- Holds the outer end of the pin at the foot of a boom's lift cylinder.
- Datum is the pin's axis, x forward and z up. The pin is 40 mm thick. A matching support stands on the cylinder's other side, 56 mm away, with the cylinder midway.
- The part is fixed to the side edges of two frame plates that lean back 15°. The front one's edge runs from (−65, −83) to (−95, 29), the rear one's from (−208, −84) to (−229, −6).
- The cylinder has an 80 mm bore and peaks at 210 bar: 106 kN, of which half comes here. It pushes back and down toward the frame.
- The pin is drawn out sideways for service.
- Outdoor use; 120 needed yearly.

With 53 kN arriving in the plane of the frame's side, a single flat plate carries it straight into the two leaning plates. I laser-cut it from 12 mm S355 and weld it along both edges, so it also closes that side of the box they form.

On the pin, 53,000 / (40 × 12) is 110 MPa, comfortable for a joint that hardly turns. The hole is 40.3, so the pin still slides through after welding. A round end of 72 mm leaves about 16 mm of steel round the hole.

Behind it the outline widens to about the height of the frame plates' edges. The push is then spread along the welds instead of bending a narrow neck.

The part in CadQuery (millimetres):

```python
"""Outer lug. Drawn from the floor under the robot's front axle, so the pin's axis lies at x = -1255, z = 820; y = 0 is the plate's middle."""

from math import atan2, cos, degrees, hypot, radians, sin
import cadquery as cq

HEAVY = 12
LUG_PLAY = 0.3
MAST_LEAN = 15
FOOT_AT, FOOT_DEEP = (-1468, 735), 150
RAM_FOOT = (-1255, 820)
RAM_PIN = 40
SIDE = "XZ"


def polar(at, length, angle):
    return (at[0] + length * cos(radians(angle)), at[1] + length * sin(radians(angle)))


def turn(spot, angle, about=(0, 0)):
    return polar(about, hypot(*spot), degrees(atan2(spot[1], spot[0])) + angle)


def disc(t, d, spot):
    return cq.Workplane(SIDE).moveTo(*spot).circle(d / 2).extrude(t / 2, both=True)


def make_outer_lug():
    corners = [
        FOOT_AT,
        (-1300, FOOT_AT[1]),
        polar(RAM_FOOT, 36, -48),
        polar(RAM_FOOT, 36, 90),
        turn((FOOT_DEEP, 80), MAST_LEAN, FOOT_AT),
        turn((0, 80), MAST_LEAN, FOOT_AT),
    ]
    return (
        cq.Workplane(SIDE)
        .polyline(corners)
        .close()
        .extrude(HEAVY / 2, both=True)
        .union(disc(HEAVY, 72, RAM_FOOT))
        .cut(disc(2 * HEAVY, RAM_PIN + LUG_PLAY, RAM_FOOT))
    )


result = make_outer_lug()
```
